- Divides a moving breaker cylinder into a compression space below and an arc-heated chamber above, and ties the cylinder to its drive tube.
- Datum: the cylinder's inner shoulder, where its bore steps from 55 mm to an M50 x 1.5 thread, 10 mm long, going up.
- Drive tube: 18 mm, with a shoulder 2 mm above the datum and an M16 x 1 thread beyond.
- Contact on the same tube thread: its 25 mm hub stands on the partition at 10 mm.
- Check disc round that hub: 25.5 mm bore, 41 mm outside. It must shut every gas passage from above.
- Fixed piston below: at the end of travel its crown is 5.5 mm under the datum. A 41 mm disc on it reaches to 3.5 mm under, the disc's clip to 2.3 mm under, a 25 mm hub to 0.5 mm above.
- Loads: 15 bar from above, 1.2 kN from the drive, and the fault current for milliseconds.

Fault current, heat and thrust all pass through this plate. I turn it from chromium copper, which conducts well and keeps its strength when hot. The shoulder and both threads are cut in one chucking, so tube and cylinder stay in line.

The plate is 8 mm thick. Fifteen bar over its area between the threads is 2.6 kN, only about 6 MPa of shear on 6 mm of M50 thread, counting half of that length as metal.

A rim, 54.9 mm across and 3 mm high, stops against the cylinder's shoulder. Inside it, a 43 mm recess lets the piston's clip and hub come in at the end of travel, so little gas stays uncompressed.

Twelve 5 mm holes on a 34 mm circle pass the gas, 236 mm² in all. The check disc overlaps them by 1.75 mm inside and 1 mm outside. A tool in the same holes tightens the partition.

The model, in CadQuery:

```python
"""Partition. z runs up from the cylinder's lower end; the brief's datum, the cylinder's inner shoulder, is at z = 84."""

import cadquery as cq

SPIGOT = 14
RELIEF = 3


def spigot(thread, length=SPIGOT):
    """Threaded end with lead-in and relief, under a shoulder at z = 0."""
    return [(thread - 2, -length), (thread, 1 - length), (thread, -RELIEF), (thread - 2.2, -RELIEF), (thread - 2.2, 0)]


def stub(thread, z, length):
    """The same, standing on a shoulder at z."""
    return [(d, z - down) for d, down in spigot(thread, length)[::-1]]


JACKET_BORE = 55
DISC_D = 41
BLAST_HOLES = (17, 12, 5)
LEDGE_Z = 84
WALL_Z = 86
WALL_TOP = 94
WALL_THREAD = 50
TUBE_THREAD = 16
PARTITION_OUT = [(JACKET_BORE - 0.1, LEDGE_Z - 3), (JACKET_BORE - 0.1, LEDGE_Z), *stub(WALL_THREAD, LEDGE_Z, WALL_TOP - LEDGE_Z)]
PARTITION_IN = [(DISC_D + 2, LEDGE_Z - 3), (DISC_D + 2, WALL_Z), (TUBE_THREAD, WALL_Z), (TUBE_THREAD, WALL_TOP)]


def section(outside, inside):
    """Half section of a turned piece."""
    points = [(d / 2, z) for d, z in [*outside, *inside[::-1]]]
    return cq.Workplane("XZ").polyline(points).close()


partition = (
    section(PARTITION_OUT, PARTITION_IN)
    .revolve(360, (0, 0), (0, 1))
    # both rims of the ledge
    .edges(cq.selectors.RadiusNthSelector(-1))
    .fillet(0.5)
    .faces(">Z")
    .workplane(origin=(0, 0, 0))
    .polarArray(BLAST_HOLES[0], 0, 360, BLAST_HOLES[1])
    .hole(BLAST_HOLES[2])
)

result = partition
```
